A heavy mains plug is pushed down onto an inlet that stands on a thin sheet shelf. This part backs the shelf from below and holds the inlet.

All positions are from the inlet's middle, x along the shelf, y toward the rear, in mm.

- The shelf is 1.5 thick aluminium with a 53.5 x 27.5 opening and four 4.5 holes on 68 x 28.
- The inlet's 53 x 27 base drops through the opening and rests on this part. It has M3 threads, 6 deep, at x ±22, y 0, open downward.
- A 34 x 12 terminal block reaches down through the middle.
- The shelf's underside is flat for 19 in front and 18.5 behind, up to its bends.
- It takes the push and pull of plugging and the weight of the hanging cable.
- Indoor air; no rust is accepted.
- 400 a year.

Thin aluminium can't hold the inlet's screws: 1.5 mm is about two turns of an M4 thread. A 4 mm backing plate gives 4 / 0.7 = 5.7 turns and spreads the pull of unplugging over the shelf. The plug's push reaches the shelf through the heads of the four M4 screws. I laser cut it from 304 stainless steel, which has strong threads at this thickness and needs no plating against rust. Then the four M4 holes are tapped.

The outline is 78 x 36 mm. It reaches 12.25 mm past the shelf's opening at each end and 4.25 mm along the sides, and it stays 0.5 mm clear of the rear bend and 1 mm of the front one. The 35 x 13 mm window leaves the terminal block 0.5 mm all round.

Two plain 3.4 mm holes let M3 screws pull the inlet's base down onto the plate. An M3 x 8 screw passes 4 mm of steel and enters the base by 4 mm, short of the end of its 6 mm thread.

CAD program (FreeCAD, mm):

```python
"""Inlet plate."""

import FreeCAD as App
import Part
from FreeCAD import Vector

CLEAR = {3: 3.4, 4: 4.5, 5: 5.5, 6: 6.6}


def grid(xs, ys, z=0):
    return [(x, y, z) for x in xs for y in ys]


def moved(points, *origins):
    return [(x + a, y + b, z + c) for a, b, c in origins for x, y, z in points]


T = 1.5
INLET_HOLES = grid((-34, 34), (-14, 14))
INLET_PLATE, INLET_FEET = (78, 36, 4), grid((-22, 22), [0], -T)


def rounded_box(length, width, height, radius):
    """Box centred in x and y, top at z = 0, with rounded upright edges."""
    box = Part.makeBox(length, width, height, Vector(-length / 2, -width / 2, -height))
    upright = [e for e in box.Edges if e.BoundBox.ZLength > height / 2]
    return box.makeFillet(radius, upright)


def holes(shape, points, d, depth):
    down = Vector(0, 0, -1)
    return shape.cut([Part.makeCylinder(d / 2, depth, Vector(*p), down) for p in points])


plate = rounded_box(*INLET_PLATE, 3)
plate = plate.cut(rounded_box(35, 13, INLET_PLATE[2], 1))
plate = holes(plate, INLET_HOLES, 4, INLET_PLATE[2])
plate = holes(plate, moved(INLET_FEET, (0, 0, T)), CLEAR[3], INLET_PLATE[2])

result = plate.removeSplitter()
Part.show(result)
```
